- Holds a mower's cutting motor; the owner turns it to set the cutting height.
- Datum: its underside on the motor axis, z up.
- Motor: 48 mm across, 46 mm long, standing upright on the cup's floor. Pilot 22 × 2 mm, and four M4 threads on a 34 mm circle at 45°.
- A fixed drum round it, 41.3 mm inner radius, has four lugs at 90°, tips at radius 38.9. They follow a right-hand helix of 40 mm lead and are 5.4 mm high at the tip, 8.2 mm at radius 41.8. Each is 24° long. At each click their middles stand at 63°, 153°, 243° and 333° from the cup's x axis, and the spring below stands on its x or y axis.
- The lugs stand at z = 20 at the highest setting and z = 50 at the lowest, which needs an end stop.
- A leaf spring with a 90° vee presses inward with 19 N and must click every 10 mm of height.
- A blade shield screws on from below, at three points on a 60 mm circle.
- Motor reaction 0.3 N m peak. Wet clippings.
- 100,000 a year.

With 40 mm of lead a quarter turn is 10 mm, so four notches at 90° give a click at each step. PP-GF30 is stiff enough to carry the motor, stands water, and runs well against a drum of another plastic.

The cup is 61 mm high with 38.5 mm outer radius, a wall of 2.2 mm at the top and 2.7 mm at the bottom, and a 3 mm floor. Four threads rise to radius 41, each through 400°, from z = 13 to about 57. That covers the lugs over the whole range. Their sloping flanks release from four mould jaws.

The notches are 90° vees cut through the thread crests to radius 38.7. They stop short of the wall, so it keeps its full thickness. Four small blocks between the threads meet the lugs at the lowest setting.

The floor has a 22.1 mm hole for the motor's pilot and four screw holes. Three bosses, 7.4 mm across, take the shield's screws. At radius 30 they clear the motor by 2.3 mm.

The part in FreeCAD (millimetres):

```python
"""Motor cup."""

import math
import FreeCAD as App
import Part
from FreeCAD import Vector

PILOT_D = 22
BLADE_Z = 40
HEIGHTS = (20, 50)
CUP_Z, CUP_H, CUP_FLOOR, ROOT_R, CREST_R, LEAD, STARTS = 60, 61, 3, 38.5, 41, 40, 4
CUTTER_PCD = 34
SHIELD_PCD = 60
DRUM_Z = (70, 90, 100)
LUG_ANGLE = 63
LUG_SPAN = 24
NOTCH_R = 38.7
PILOT = {2.2: 1.8, 2.9: 2.35, 3.5: 2.85, 4.2: 3.4}  # mouths of the cored holes for thread-forming screws
ROOT = 1


def polar(r, angle, x=0, y=0):
    return x + r * math.cos(math.radians(angle)), y + r * math.sin(math.radians(angle))


def post(x, y, start, end, d, draft=0):
    """A round boss or hole, d across at its start, narrowing by the draft."""
    base, way, length = Vector(x, y, start), Vector(0, 0, end - start), abs(end - start)
    if draft:
        return Part.makeCone(d / 2, d / 2 - length * math.tan(math.radians(draft)), length, base, way)
    return Part.makeCylinder(d / 2, length, base, way)


def pattern(shape, count, first=0):
    return [shape.rotated(Vector(0, 0, 0), Vector(0, 0, 1), first + 360 * k / count) for k in range(count)]


CUTTER_SCREWS = [polar(CUTTER_PCD / 2, a) for a in (45, 135, 225, 315)]
SHIELD_SCREWS = [polar(SHIELD_PCD / 2, a) for a in (0, 120, 240)]


def helical(section, start, z, turn):
    """A section of corners (r, z) swept along the height thread from the angle start at the height z."""
    path = Part.Wire(Part.makeHelix(LEAD, LEAD * turn / 360, CREST_R))
    points = [Vector(r, 0, h) for r, h in section]
    thread = path.makePipeShell([Part.makePolygon(points + points[:1])], True, True)
    thread.rotate(Vector(0, 0, 0), Vector(0, 0, 1), start)
    thread.translate(Vector(0, 0, z))
    return thread


def make_motor_cup():
    """Carries the cutting motor; its four-start thread sets the height, and a notch clicks at each quarter turn.

    Drawn at its height above the ground: the underside, the brief's z = 0, lies at z = 60 here."""
    top, inner, floor = CUP_Z + CUP_H, ROOT_R - 2.2, CUP_Z + CUP_FLOOR
    first = DRUM_Z[1] + LEAD / STARTS / 2 - LEAD * (LUG_ANGLE + 45) / 360 - LEAD / 4
    section = [(ROOT_R - 0.5, -2.45), (CREST_R, -1), (CREST_R, 1), (ROOT_R - 0.5, 2.45)]
    thread = [helical(section, -45 + 90 * k, first, 400) for k in range(STARTS)]
    stop_x = (ROOT_R + 0.4) * math.cos(math.radians(LUG_ANGLE + LUG_SPAN / 2))
    stop_z = DRUM_Z[1] + BLADE_Z - HEIGHTS[0]
    cup = post(0, 0, CUP_Z, top, 2 * ROOT_R).multiFuse(thread)

    stop = Part.makeBox(3.47, 3, 10.5, Vector(stop_x - 3.5, ROOT_R - 2, stop_z - 3.5))
    cup = cup.multiFuse(pattern(stop, STARTS))

    corners = [(NOTCH_R, 0), (NOTCH_R + 4, -4), (NOTCH_R + 4, 4), (NOTCH_R, 0)]
    notch = Part.Face(Part.makePolygon([Vector(x, y, CUP_Z) for x, y in corners])).extrude(Vector(0, 0, CUP_H + 1))
    cup = cup.cut(pattern(notch, STARTS))

    cavity = post(0, 0, top + 1, floor, 2 * inner, 0.5)
    cavity = cavity.makeFillet(ROOT, [e for e in cavity.Edges if abs(e.CenterOfMass.z - floor) < 0.01])
    cup = cup.cut(cavity)

    # screw posts, rounded where they meet the floor
    cup = cup.multiFuse([post(x, y, CUP_Z + 1, CUP_Z + 13, 7.4, 1) for x, y in SHIELD_SCREWS])
    feet = [
        e for e in cup.Edges
        if isinstance(e.Curve, Part.Circle) and abs(e.Curve.Center.z - floor) < 0.01 and e.Curve.Radius < 4
    ]
    cup = cup.makeFillet(ROOT, feet)

    holes = [post(0, 0, CUP_Z - 1, CUP_Z + 4, PILOT_D + 0.1)]
    holes += [post(x, y, CUP_Z - 1, CUP_Z + 4, 4.4) for x, y in CUTTER_SCREWS]
    holes += [post(x, y, CUP_Z - 1, CUP_Z + 11, PILOT[3.5], 0.6) for x, y in SHIELD_SCREWS]
    return cup.cut(holes)


result = make_motor_cup()
Part.show(result)
```
